Each of a robot's two spring balancers is anchored to the turret by this bracket, so 120 are needed a year. Sizes count from the middle of the balancer's 30 mm pin, which lies level and across the robot. The rod eye on the pin has a ball 37 mm wide and an outside diameter of 70 mm; a 41 mm hexagon nut begins 37 mm from the pin's axis. The eye swings from level forward, over the top, to 39° above level at the rear. The turret's milled pad lies 74 mm below, about 125 mm long, and reaches from 70 mm inboard to 9 mm outboard; it may be tapped. An arm swings past 76 mm inboard. The worst pull is 3 kN, level and forward. The place is dusty, and the pin enters from outboard.

The pull is small but acts 74 mm above the pad, so the foot matters more than the lugs. It tips the bracket with 3 kN × 74 mm = 222 N m. Four M12 screws, 96 mm apart fore and aft, hold a base 124 mm long and 24 mm thick; the rear pair sees about 222 / 0.110 = 2 kN. The screws stand 8 and 50 mm inboard of the pin, because the pad ends 9 mm outboard of it.

The lugs stand 42 mm apart, 2.5 mm clear of the ball on each side, and are 14 mm thick outboard and 13 inboard. Their tops have a 32 mm radius, so the nut passes 4 to 5 mm away as the eye swings.

I cast it in ductile iron in sand: the shape needs one simple core for the gap. The foot is then milled and both lugs are bored in line. Base and lugs are alike fore and aft, so one pattern serves both sides of the robot. Two M6 threads in the outer lug keep the pin.

The part in build123d (millimetres):

```python
"""Clevis, as it stands on the robot's left: its origin is the pin's middle, Y points up and Z inboard."""

import math
from dataclasses import dataclass
from functools import cache
from typing import NamedTuple
from build123d import *

DRAFT = 1
STOCK = 3
LEAD_IN = 1
PITCH = {3: 0.5, 4: 0.7, 6: 1, 8: 1.25, 10: 1.5, 12: 1.75, 16: 2, 20: 2.5}
CLEARANCE = {3: 3.4, 4: 4.5, 6: 6.6, 8: 9, 10: 11, 12: 13.5, 16: 17.5, 20: 22}
COUNTERBORE = {6: 11, 8: 15, 10: 18, 12: 20, 16: 26}
DRILL_POINT = 140
CLEVIS_BASE = 124
CLEVIS_THICK = 24
CLEVIS_PIN_HEIGHT = 74
CLEVIS_INNER, CLEVIS_GAP, CLEVIS_HALF, CLEVIS_R = 158, 42, 35, 32
CLEVIS_SCREWS = [(x, across) for x in (-48, 48) for across in (172, 214)]


class Hub(NamedTuple):
    """A circle that an outline runs round."""

    x: float
    y: float
    r: float


BALANCER_ACROSS = 222
ROD_END_BORE = 30


def left(x, y, across):
    """A place on the robot's left side, with its z pointing outward."""
    return Location(Plane((x, y, -across), x_dir=(1, 0, 0), z_dir=(0, 0, -1)))


def upward(x, y):
    return Location(Plane((x, y, 0), x_dir=(1, 0, 0), z_dir=(0, 1, 0)))


def circle(diameter, count, start=0):
    return at_angles(diameter, [start + 360 * k / count for k in range(count)])


def at_angles(diameter, angles):
    return [(diameter / 2 * math.cos(math.radians(a)), diameter / 2 * math.sin(math.radians(a))) for a in angles]


def corners(pitch):
    return [(x * pitch[0] / 2, y * pitch[1] / 2) for x, y in ((1, 1), (-1, 1), (-1, -1), (1, -1))]


OVER = Rot(180, 0, 0)


def outline(points):
    """A face round corners (x, y, radius) and hubs, taken anticlockwise."""
    count, centres = len(points), [Vector(p[0], p[1]) for p in points]
    radii = [p.r if isinstance(p, Hub) else 0 for p in points]
    ways = []
    for k in range(count):
        run = centres[(k + 1) % count] - centres[k]
        ways.append(run.normalized().rotate(Axis.Z, math.degrees(math.asin((radii[k] - radii[(k + 1) % count]) / run.length))))
    bends = []
    for k, point in enumerate(points):
        come, go = ways[k - 1], ways[k]
        turn = math.degrees(math.atan2(come.cross(go).Z, come.dot(go)))
        if radii[k]:
            bends.append([centres[k] + come.rotate(Axis.Z, turn % 360 * share - 90) * point.r for share in (0, 0.5, 1)])
        else:
            reach = point[2] * abs(math.tan(math.radians(turn / 2)))
            inward = (go - come).normalized() * point[2] * (1 / math.cos(math.radians(turn / 2)) - 1)
            bends.append([centres[k] - come * reach, centres[k] + inward, centres[k] + go * reach])
    with BuildSketch(mode=Mode.PRIVATE) as sketch:
        with BuildLine():
            for k, bend in enumerate(bends):
                Line(bends[k - 1][2], bend[0])
                if points[k][2]:
                    ThreePointArc(*bend)
        make_face()
    face = sketch.face()
    return face if face.normal_at().Z > 0 else -face


def oblong(size, radius, x=0, y=0):
    return outline([(x + a, y + b, radius) for a, b in corners(size)])


def drafted(face, half, mode=Mode.ADD):
    """A prism that tapers both ways from the mould's parting."""
    side = extrude(face, amount=half, taper=DRAFT, mode=Mode.PRIVATE)
    return add(side + side.mirror(Plane.XY), mode=mode)


def prism(face, low, high, place=Pos(), mode=Mode.ADD):
    return extrude(place * Pos(0, 0, low) * face, amount=high - low, mode=mode)


def boss(diameter, low, high, place=Pos()):
    """A cast boss that has its diameter at the top."""
    with Locations(place * Pos(0, 0, (low + high) / 2)):
        Cone(diameter / 2 + (high - low) * math.tan(math.radians(DRAFT)), diameter / 2, high - low)


def lathed(points, place=Pos(), mode=Mode.ADD):
    """A body of revolution through points (diameter, z)."""
    section = Face(Wire.make_polygon([(d / 2, 0, z) for d, z in points]))
    return revolve(place * section, Axis.Z.located(place), mode=mode)


@dataclass
class Facing:
    """A round face, milled at z = 0 of its place."""

    place: Location
    outer: float
    inner: float = 0
    stock: float = STOCK

    def cut(self):
        lathed([(self.inner, 0), (self.outer, 0), (self.outer, self.stock + 1), (self.inner, self.stock + 1)], self.place, Mode.SUBTRACT)


@dataclass
class Bore:
    """A seat that is opened from a cored or cut hole, with a lead-in."""

    place: Location
    d: float
    depth: float
    cored: float
    lead_in: float = LEAD_IN

    def cut(self):
        mouth = [(self.d, -self.lead_in), (self.d + 2 * self.lead_in, 0)] if self.lead_in else [(self.d, 0)]
        lathed([(0, 0), (0, -self.depth), (self.d, -self.depth), *mouth], self.place, Mode.SUBTRACT)


@dataclass
class Holes:
    """Drilled holes. depth is the thread's in a tapped hole; sink is a counterbore's diameter and depth."""

    place: Location
    points: list
    d: float
    depth: float
    through: bool = True
    pitch: float = 0
    sink: tuple = None
    reamed: bool = False

    @property
    def drill(self):
        return round(self.d - self.pitch, 2)

    @property
    def drilled(self):
        return self.depth + (1 if self.through else 3 * self.pitch)

    def places(self, lift=0):
        return [self.place * Pos(x, y, lift) for x, y in self.points]

    def heads(self):
        return self.places(-self.sink[1] if self.sink else 0)

    def threads(self):
        ends = zip(self.places(), self.places(-self.depth))
        return [{"male": False, "d": self.d, "pitch": self.pitch, "from": tuple(a.position), "to": tuple(b.position)} for a, b in ends]

    def cut(self):
        point = self.drill / 2 / math.tan(math.radians(DRILL_POINT / 2))
        tip = [(self.d, -self.drilled), (0, -self.drilled)] if self.through else [(self.d, -self.depth), (self.drill, -self.depth), (self.drill, -self.drilled), (0, -self.drilled - point)]
        mouth = [(self.sink[0], 0), (self.sink[0], -self.sink[1]), (self.d, -self.sink[1])] if self.sink else [(self.d, 0)]
        tool = lathed(list(dict.fromkeys([(0, 0), *mouth, *tip])), mode=Mode.PRIVATE)
        add([place * tool for place in self.places()], mode=Mode.SUBTRACT)


def tapped(place, points, size, depth, through=False, pitch=None):
    return Holes(place, points, size, depth, through, pitch or PITCH[size])


def clear(place, points, size, depth, sink=0):
    return Holes(place, points, CLEARANCE[size], depth, sink=(COUNTERBORE[size], sink) if sink else None)


CLEVIS_PIN_SCREWS = circle(44, 2, 90)
CLEVIS_TOP = upward(0, CLEVIS_THICK - CLEVIS_PIN_HEIGHT)
CLEVIS_POINTS = [(x, across - BALANCER_ACROSS) for x, across in CLEVIS_SCREWS]
CLEVIS_HOLES = clear(CLEVIS_TOP * Pos(0, 0, 2), CLEVIS_POINTS, 12, CLEVIS_THICK + 2, sink=3)
CLEVIS_CUTS = [
    Facing(upward(0, -CLEVIS_PIN_HEIGHT) * Pos(0, (CLEVIS_INNER + CLEVIS_HALF - BALANCER_ACROSS) / 2) * OVER, CLEVIS_BASE + 44, 0, STOCK + 1),
    CLEVIS_HOLES,
    Facing(left(0, 0, CLEVIS_HALF), 2 * CLEVIS_R),
    Bore(left(0, 0, CLEVIS_HALF), ROD_END_BORE, 2 * CLEVIS_HALF + 1, 0, 0.5),
    tapped(left(0, 0, CLEVIS_HALF), CLEVIS_PIN_SCREWS, 6, CLEVIS_HALF - CLEVIS_GAP / 2, True),
]


@cache
def clevis_skin():
    base = oblong((CLEVIS_BASE, CLEVIS_THICK + STOCK + 2), 2, 0, (CLEVIS_THICK - STOCK) / 2 - CLEVIS_PIN_HEIGHT)
    with BuildPart() as skin:
        extrude(base, amount=BALANCER_ACROSS - CLEVIS_INNER, taper=DRAFT)
        extrude(-base, amount=CLEVIS_HALF - 1, taper=DRAFT)
        drafted(outline([(-CLEVIS_R - 3, 10 - CLEVIS_PIN_HEIGHT, 0), (CLEVIS_R + 3, 10 - CLEVIS_PIN_HEIGHT, 0), Hub(0, 0, CLEVIS_R)]), CLEVIS_HALF - 1)
        boss(2 * CLEVIS_R - 4, -5, STOCK, left(0, 0, CLEVIS_HALF))
    return skin.part


@cache
def clevis_core():
    with BuildPart() as core:
        prism(oblong((2 * CLEVIS_R + 60, 110), 4, 0, CLEVIS_THICK - CLEVIS_PIN_HEIGHT + 57), -CLEVIS_GAP / 2, CLEVIS_GAP / 2)
    return core.part


blank = clevis_skin()
cuts = CLEVIS_CUTS
core = clevis_core()

with BuildPart() as part:
    add(blank)
    if core:
        add(core, mode=Mode.SUBTRACT)
    for feature in cuts:
        feature.cut()

result = part.part
```
